Design the bracket that is anchored to a house wall and carries a battery pack; 2,000 a year. Distances are from the wall, the middle, and the seat of the pack's hanger.

- Fixings are M8 anchors, often in studs 406.4 mm apart. The fitter must be able to level the bracket.
- The pack's rear face hangs 40 off the wall. Its hanger is a pocket open below, 499 wide. The pocket's leg has its inner face 26 off the wall, flares to 16 off it, and ends 41.3 below the seat.
- The hanger's two ears have inner faces at ±251.5 and lie 3 to 22 off the wall. Each has a 12 mm hole, 13 off the wall and 58 below the seat, for the head of an M6 lock screw.
- At four times its weight the pack presses down with 3.3 kN. Its middle lies 60 in front of the seat and its feet bear on the wall 600 below, so it also pulls outward with 3.3 x 60 / 600 = 0.33 kN.

The pocket needs something upright to drop over, with free space behind it for the flared leg. I fold 2 mm S235 into two hats, 30 mm deep, and let their crowns rise as flat tongues 127 wide. The tongues stand 2 mm from the leg. They are 45 high, so the leg ends 3.7 mm above the hats. Their top corners are chamfered by 10.

The outward pull bends the tongues most: 330 N x 45 mm over 169 mm³ is 88 MPa.

Anchor slots, 9 x 15, stand at the middle and at ±203.2, in two rows 90 apart. Their length gives 3 mm up or down for levelling. About the lower edge, the upper row holds (3.3 x 29 + 0.33 x 185) / 115 = 1.4 kN, or 0.7 per anchor with two in studs.

The ends fold forward into cheeks, 500 across, which centre the ears with 1.5 mm a side. Each has an 8.7 mm hole for the lock screw's clinch nut.

CAD program (build123d, mm):

```python
"""Wall bracket. Two upright hats whose crowns rise as tongues, and a cheek at each end for the hanger's ears. Origin: on the wall, level with the tongues' top."""

from build123d import *

MEDIUM = 2
CLEAR = {2.5: 2.7, 3: 3.4, 4: 4.5, 5: 5.5, 6: 6.6, 8: 9}  # clearance hole for each thread
CLINCH = {3: (4.2, 6.3, 1.5), 4: (5.4, 7.9, 2), 5: (6.4, 8.7, 2), 6: (8.7, 11, 4)}  # hole, body across, body high
WALL_Y = 178
HOOK_Z, TONGUE_Y, TONGUE_H, BRACKET_H = 614, 148, 45, 185
HAT_IN, HAT_OUT, BRACKET_W, BRACKET_CHEEK, ANCHOR_PITCH = 25, 160, 500, 24, (203.2, 90)
LOCK_Y = 165
LOCK_Z = HOOK_Z - TONGUE_H - 13
DOWN = (Align.CENTER, Align.CENTER, Align.MAX)
SIDES = (-1, 1)


def folded(path, t, radius=None):
    """The section of a folded sheet: path is one face, and the metal lies to its left."""
    radius = radius or t
    near = [Vector(p) for p in path]
    ways = [(b - a).normalized() for a, b in zip(near, near[1:])]
    lefts = [Vector(-w.Y, w.X) for w in (ways[0], *ways, ways[-1])]
    far = [p + (a + b) * (t / (1 + a.dot(b))) for p, a, b in zip(near, lefts, lefts[1:])]
    with BuildSketch() as section:
        Polygon(*near, *reversed(far), align=None)
        for k in range(1, len(near) - 1):
            inner, outer = (far[k], near[k]) if ways[k - 1].cross(ways[k]).Z > 0 else (near[k], far[k])
            fillet(section.vertices().sort_by_distance(inner)[0], radius)
            fillet(section.vertices().sort_by_distance(outer)[0], radius + t)
    return section.sketch


def front(x, y, z, turn=0):
    """A place whose z points to the front and whose y points up."""
    return Location((x, y, z), (90, 0, turn))


def side(way, x, y, z):
    """A place whose z points along way * x and whose y points up."""
    return Plane((x, y, z), (0, way, 0), (way, 0, 0)).location


crown, middle, span, cheek = TONGUE_Y - WALL_Y, (HAT_IN + HAT_OUT) / 2, HAT_OUT - HAT_IN - 4 * MEDIUM, BRACKET_W / 2 - MEDIUM
half = [(HAT_IN, -MEDIUM), (HAT_IN, crown), (HAT_OUT, crown), (HAT_OUT, -MEDIUM), (cheek, -MEDIUM), (cheek, -BRACKET_CHEEK)]
centre = -(BRACKET_H + TONGUE_H) / 2
with BuildPart() as bracket:
    extrude(Plane.XY.offset(-BRACKET_H) * folded([(-x, y) for x, y in reversed(half)] + half, MEDIUM), BRACKET_H - TONGUE_H)
    with BuildSketch(*[front(s * middle, crown, 0) for s in SIDES]) as tongues:
        Rectangle(span, TONGUE_H, align=DOWN[1:])
        chamfer(tongues.vertices().group_by(Axis.Y)[-1], 10)
    extrude(amount=-MEDIUM)
    with BuildSketch(Plane.XZ):
        with Locations((0, centre)):
            with GridLocations(2 * middle, 0, 2, 1):
                RectangleRounded(70, 80, 12)
            with GridLocations(*ANCHOR_PITCH, 3, 2):  # the fitter's M8 anchors, in wall holes 12 x 60 or studs at 16 inches
                SlotOverall(15, CLEAR[8], rotation=90)
    extrude(amount=-crown, mode=Mode.SUBTRACT)
    with Locations(*[side(s, s * BRACKET_W / 2, LOCK_Y - WALL_Y, LOCK_Z - HOOK_Z) for s in SIDES]):
        Hole(CLINCH[6][0] / 2, MEDIUM)

result = bracket.part
```
